The back of a robot's ankle drive faces the other leg, and its plugs need protection from kicks and falls. Measured from the drive's axis and its flat rear cover, which is 90 mm across, a power plug of 5.2 × 12 mm stands 9 mm high at (0, 31), and two data plugs of 6.5 × 4.2 mm stand 3 mm high at (±7, 25). The cover has three M3 threads, 6 mm deep, on a 76 mm circle at 30°, 150° and 270° from the x axis. Leads must leave sideways, and nothing should stand out beyond the 92 mm case. It must bear the robot's weight of 159 N when the robot lies on its side, indoors. Ten are needed a year.

The plugs must never carry the blow, so the guard is a plate on posts that lets leads out all round. A bent sheet cover would need separate spacers; printed in PA12, face down, plate and posts are one piece.

The disc is 88 mm across and 3 mm thick, with a rounded outer edge. Three 9 mm posts hold it 10.5 mm off the cover, 1.5 mm clear of the power plug. The screw heads are sunk and end 0.85 mm below the outer face, so nothing catches on them.

The posts are far from the plugs, and the plate could bend onto them. Two ribs, 3 × 18 mm, therefore stand beside the plugs and end 0.3 mm above the cover. After that little bend they pass the load into the cover: 159 N on 108 mm² is 1.5 MPa. They start 13 mm from the centre line, 2.7 mm outside the data plugs. The disc also has a 6 mm hole in its middle.

The model, in FreeCAD:

```python
"""Ankle guard."""

import math
import FreeCAD as App
import Part
from FreeCAD import Vector

SIDES = {1: "left", -1: "right"}
PLAY = 0.3
CLEARANCE = {2.5: 2.9, 3: 3.4, 4: 4.5}
COUNTERBORE = {2.5: 5.2, 3: 6.4, 4: 8}
GUARD_CIRCLE = 76
POWER_PLUG = (5.2, 12, 9)
GUARD_D, GUARD_T, GUARD_RISE, GUARD_POST, GUARD_HOLE = 88, 3, POWER_PLUG[2] + 1.5, 9, 6  # the posts lift it clear of the power plug
GUARD_GRIP, GUARD_RIB = 11, ((13, 16), (20, 38))  # a rib on each side of the plugs takes a knock into the actuator's cover: x, y


def circle_of(d, angles, z=0):
    return [Vector(d / 2 * math.cos(math.radians(angle)), d / 2 * math.sin(math.radians(angle)), z) for angle in angles]


THREE = (30, 150, 270)
GUARD_SCREW = 3


def block(xs, ys, zs):
    size = [abs(b - a) for a, b in (xs, ys, zs)]
    return Part.makeBox(*size, Vector(min(xs), min(ys), min(zs)))


def discs(d, zs, at=(Vector(),)):
    return [Part.makeCylinder(d / 2, zs[1] - zs[0], place + Vector(0, 0, zs[0])) for place in at]


def pass_holes(places, d, grip, sink):
    return discs(CLEARANCE[d], (-grip - 0.1, 0.1), places) + discs(COUNTERBORE[d], (0, sink), places)


guard = discs(GUARD_D, (GUARD_RISE, GUARD_RISE + GUARD_T))[0]
top_edges = [e for e in guard.Edges if e.CenterOfMass.z > GUARD_RISE + GUARD_T - 0.01]
guard = guard.makeFillet(GUARD_T - 0.5, top_edges)

posts = discs(GUARD_POST, (0, GUARD_RISE), circle_of(GUARD_CIRCLE, THREE))
ribs = [block([side * x for x in GUARD_RIB[0]], GUARD_RIB[1], (PLAY, GUARD_RISE)) for side in SIDES]
guard = guard.multiFuse(posts + ribs).removeSplitter()

holes = pass_holes(circle_of(GUARD_CIRCLE, THREE, GUARD_GRIP), GUARD_SCREW, GUARD_GRIP, GUARD_T)
holes += discs(GUARD_HOLE, (GUARD_RISE - 1, GUARD_RISE + GUARD_T + 1))
for hole in holes:
    guard = guard.cut(hole)

result = guard.removeSplitter()
Part.show(result)
```
